On a chair with a folding writing tablet, this piece carries the tablet's hinge bracket on the arm's front upright. Datum: a point on the upright's centre line; z up along the upright, y square to it toward the bracket.

1. The upright is a 14 mm steel rod.
2. The bracket's rear plate is steel, 4 mm thick. The landing on it is centred at y = 47, z = 33. The plate's face is turned 21° outward and 9° upward from square to y.
3. A hinge pin comes through that plate 19 mm to the side of the landing and 16 mm below it, with a clip 14 mm across that must stay free.
4. An elbow on the tablet puts 73 Nm on the joint at the upright, partly as bending and partly as twist.
5. The joint is permanent and must not work loose. 20,000 a year.

Steel to steel, for good, means welding, so this is a plain length of S355 flat bar, 12 x 20 mm, sawn to length and mitred at both ends. Beyond a saw stop at each angle, it needs only a block that holds the bar rolled 38° about its length for the cut at the plate.

The bar runs straight from the rod's surface up to the plate, about 52 mm along its centre. The cuts are about 39° off square at the rod and 36° at the plate. The one at the plate is a compound cut: 30° off square across the 20 mm side and 24° across the 12 mm side. That end lies flat on the plate, and the weld can run round it. The other end touches the round rod only along a line, and the weld must fill the flares on both sides of it, 3.4 mm deep at the bar's edges.

The 20 mm side stands upright, since most of the bending comes from a downward load. Even if all 73 Nm bent the bar the weak way, 73,000 / 480 mm³ is 152 MPa. Taken wholly as twist it is about 107 MPa in shear. Both leave room for the weld's heat.

The model, in FreeCAD:

```python
"""Hinge stub. The origin is the centre of its landing on the plate, not the datum on the upright; z runs along the bar, down to the rod."""

from math import atan2, cos, degrees, radians, tan

import FreeCAD as App
import Part
from FreeCAD import Vector

OVAL_H = 15
FOOT_Y = 213
HOOP_Y = 101
HOOP_H = 492
CROSS_D = 18
CROSS_Z = 436
PITCH = 1.5
RAKE = degrees(atan2(FOOT_Y - HOOP_Y, HOOP_H))
CROSS_Y = FOOT_Y - CROSS_Z * tan(radians(RAKE)) - (OVAL_H + CROSS_D) / 2 / cos(radians(RAKE))
ROD = 14
SOCKET_D = 14.2
ARM_X = 278
ARM_LEAN = 2
ARM_Y = 134
ARM_H = 206
SPIGOT_Y = CROSS_Y + (ROD - SOCKET_D) / 2  # the rod's lower end is drawn against one side of a 14.2 mm socket in the chair's frame
HINGE_AT = (290, -200, 173)
TOE_OUT = 3
LIFT = 1
BRACKET_T = 4
BRACKET_GAP = 42
STUB_X = -19
STUB_Z = 16
STUB_W = 12
STUB_H = 20
STUB_FOOT = 168
CHEEK_Y = BRACKET_GAP / 2 + BRACKET_T


def move(x, y, z):
    return App.Placement(Vector(x, y, z), App.Rotation())


def turn(axis, angle):
    return App.Placement(Vector(0, 0, 0), App.Rotation(axis, angle))


X, Y, Z = Vector(1, 0, 0), Vector(0, 1, 0), Vector(0, 0, 1)
ARM_AT = move(ARM_X, 0, 0) * turn(Y, ARM_LEAN)
HINGE = move(*HINGE_AT) * turn(X, PITCH) * turn(Z, TOE_OUT) * turn(Y, LIFT)  # PITCH undoes the slope of the chair's frame, so the tablet is level fore and aft; its inner edge is tilted up by LIFT degrees, against play and sag
POST_RAKE = degrees(atan2(ARM_Y - SPIGOT_Y, ARM_H))
POST_AT = ARM_AT * move(0, -SPIGOT_Y, 0) * turn(X, POST_RAKE) * move(0, 0, STUB_FOOT)
STUB_START = HINGE * move(STUB_X, CHEEK_Y, STUB_Z)
STUB_AIM = (POST_AT.inverse() * STUB_START).Base
STUB_END = POST_AT * turn(Z, degrees(atan2(STUB_AIM.x, -STUB_AIM.y))) * move(0, -ROD / 2, 0)
START_POINT = STUB_START.Base
END_POINT = STUB_END.Base
STUB_AT = App.Placement(
    START_POINT,
    App.Rotation(STUB_END.Rotation.multVec(X), Vector(), END_POINT - START_POINT, "ZXY"),
)
STUB_CUTS = [STUB_AT.inverse() * at for at in (STUB_START, STUB_END)]


def beyond(cut):
    """Block on the +y side of a cut."""
    block = Part.makeBox(400, 200, 400, Vector(-200, 0, -200))
    block.Placement = cut
    return block


stub = Part.makeBox(STUB_W, STUB_H, 200, Vector(-STUB_W / 2, -STUB_H / 2, -100))
stub = stub.common(beyond(STUB_CUTS[0])).cut(beyond(STUB_CUTS[1]))

result = stub
Part.show(result)
```
